This part joins a gear motor's shaft to a plastic drive wheel on an indoor robot; four a year. Datum: the wheel's inner face on the shaft's axis, with minus towards the gearbox.

The shaft is 6 mm, ends at +6, and has a flat from −6 to its end, 5.4 mm over the flat. The gearbox's 12 mm boss ends at −9.5. The wheel has an 8 mm bore, 4.5 deep, and four M3 threads, 4 deep, on a 16 mm circle at 45 degrees to the flat's direction. Their M3 × 10 screws have 5.7 mm heads, 1.65 high, and go in from the gearbox side.

It must run true, come off for service, and pass the motor's stall torque of 1.18 N m.

Running true decides the process. I turn the spigot, wheel face and bore in one chucking of 6061 bar, so they share an axis.

The spigot is 7.8 mm for the wheel's 8 mm bore and 4.5 long. The flange is 24 mm across, enough for the screw heads on their 16 mm circle. At 6.5 mm thick it leaves 3.5 mm of each M3 × 10 in the wheel, and 3 mm between hub and gearbox boss. The screw heads clear that boss by 1.35 mm. Stalled, each wheel screw carries 1.18/0.008/4 = 37 N.

Two M3 set screws hold the shaft, 90 degrees apart, one of them on the flat. They pass between the wheel screws. The bore is 6 H7, so the set screws have little play to take up.

The model, in FreeCAD:

```python
"""Hub. z = 0 is its gearbox end and z points to the wheel, whose inner face, the brief's datum, is at z = 6.5."""

import math
import FreeCAD as App
import Part
from FreeCAD import Vector

PLAY = 0.2  # on the diameter, between the spigot and the wheel's bore
LEAD_IN, SPIGOT_LEAD = 0.4, 0.3
M3_CLEAR = 3.4
SHAFT_D = 6
HUB_D = 24
HUB_L = 6.5
SPIGOT_D = 8
SPIGOT_L = 4.5
SET_SCREW_ANGLES = (90, 0)
WHEEL_PCD = 16
WHEEL_HOLES = [(WHEEL_PCD / 2 * math.cos(math.radians(a)), WHEEL_PCD / 2 * math.sin(math.radians(a))) for a in range(45, 360, 90)]
X = Vector(1, 0, 0)
Z = Vector(0, 0, 1)


def bore(shape, start, way, d, depth, mouth=0):
    """A hole; mouth is the width of its 45 degree lead-in or countersink."""
    shape = shape.cut(Part.makeCylinder(d / 2, depth, start, way))
    if mouth:
        shape = shape.cut(Part.makeCone(d / 2 + mouth, d / 2, mouth, start, way))
    return shape


r, spigot, top = HUB_D / 2, (SPIGOT_D - PLAY) / 2, HUB_L + SPIGOT_L
points = [(0, 0), (r - LEAD_IN, 0), (r, LEAD_IN), (r, HUB_L - LEAD_IN), (r - LEAD_IN, HUB_L), (spigot, HUB_L), (spigot, top - SPIGOT_LEAD), (spigot - SPIGOT_LEAD, top), (0, top), (0, 0)]
outline = Part.Face(Part.makePolygon([Vector(x, 0, z) for x, z in points]))
hub = outline.revolve(Vector(0, 0, 0), Z, 360)
hub = bore(hub, Vector(0, 0, 0), Z, SHAFT_D, top, LEAD_IN)  # 6 H7 for the gear motor's shaft
for x, y in WHEEL_HOLES:
    hub = bore(hub, Vector(x, y, 0), Z, M3_CLEAR, HUB_L)
for angle in SET_SCREW_ANGLES:
    # 1 mm past the rim, so that the hole's end doesn't touch it
    hub = bore(hub, Vector(0, 0, HUB_L / 2), App.Rotation(Z, angle).multVec(X), 3, r + 1)

result = hub.removeSplitter()
Part.show(result)
```
